The power, signal and air lines of a welding table's pedestal end on one panel at the foot of its rear wall. Take the datum on the wall's centre line, 105 mm above the floor.

- Opening behind: 380 mm wide, lower edge 32 mm below the datum, continuing upward behind a service cover that starts 57 mm above it. The 10 mm wall may be tapped.
- The pedestal's base lies 75 mm below the datum.
- To carry, from outside: two M23 sockets (25 mm thread, 32 mm flange, 30 mm nut), four M12 sockets (16 mm thread, 20 mm flange, 19 mm nut) and one air fitting (12 mm thread, 16 mm flange).
- To carry, inside: a battery box with M4 holes 68 mm apart, three M4 earth terminals, one for each conductor, and an M5 cable clip.
- Plugs are pushed and pulled by hand.
- 40 a year.

Small threads decide the thickness here. The earth, battery and clip screws are tapped straight into the plate, and 5 mm gives an M4 seven pitches, so these screws need no loose nuts. It is laser cut from S235 and painted, with the earth spots masked for bare contact.

The plate is 428 × 112 mm and laps the opening by 24 mm at the sides and bottom. Five M6 screws hold it: three below and two at the upper corners, since there is no wall behind the middle of its top edge.

All sockets stand in one row. The two M23 sockets are 50 mm apart, which leaves 18 mm between their flanges for fingers, and the M12 sockets are 35 mm apart. The battery box takes the far end, away from the power socket.

The model, in build123d:

```python
"""Connector plate. The origin is the datum, on the wall's outer face; y points down, z out of the wall, and x to the left as seen from outside."""

from build123d import *

WALL = 10
OPENING, OPENING_Z = (380, 417), 73  # in the rear wall, and its sill; the motor comes out through it upright
PORT_H = 64
LAP = 24
PANEL_T = 5
POWER_X, ENCODER_X, SIGNAL_X, AIR_X, BATTERY_X = 150, 100, (55, 20, -15, -50), -85, -145
BATTERY_SCREWS = 68
LOOM_X, LOOM_Z = -95, 150  # where the switch leads are clipped to the connector plate
LOOM_CLIP = (9, 13, 283, 5)
PANEL_BONDS = [(130, y) for y in (22, -22, -40)]
CLEAR = {4: 4.5, 5: 5.5, 6: 6.6, 8: 9, 10: 11, 12: 13.5, 16: 17.5}
DOWN = (Align.CENTER, Align.CENTER, Align.MAX)
PORT, PORT_Z = (OPENING[0], PORT_H), OPENING_Z + PORT_H / 2
PORT_SCREWS = [(i * (PORT[0] + LAP) / 2, j * (PORT[1] + LAP) / 2) for j in (-1, 1) for i in (-1, 0, 1) if i or j > 0]
LOOM_SCREW_AT = (LOOM_X, PORT_Z - LOOM_Z + LOOM_CLIP[1])
BATTERY_HOLES = [(BATTERY_X + s * BATTERY_SCREWS / 2, 0) for s in (-1, 1)]
PANEL_HOLES = [(POWER_X, 25.2), (ENCODER_X, 25.2), *[(x, 16.2) for x in SIGNAL_X], (AIR_X, 12.2)]


def holes(points, diameter, top=0, depth=None, way=DOWN):
    """Holes along z: through, or from the face at top to a depth."""
    with Locations(*[(x, y, top) for x, y in points]):
        if depth:
            Cylinder(diameter / 2, depth, align=way, mode=Mode.SUBTRACT)
        else:
            Hole(diameter / 2)


def flat(width, height, thickness, radius):
    with BuildPart() as plate:
        with BuildSketch():
            RectangleRounded(width, height, radius)
        extrude(amount=thickness)
    return plate.part


with BuildPart() as plate:
    add(flat(PORT[0] + 2 * LAP, PORT[1] + 2 * LAP, PANEL_T, WALL))
    holes(PORT_SCREWS, CLEAR[6])
    for x, diameter in PANEL_HOLES:
        holes([(x, 0)], diameter)
    holes([*BATTERY_HOLES, *PANEL_BONDS], 4)
    holes([LOOM_SCREW_AT], 5)

result = plate.part
```
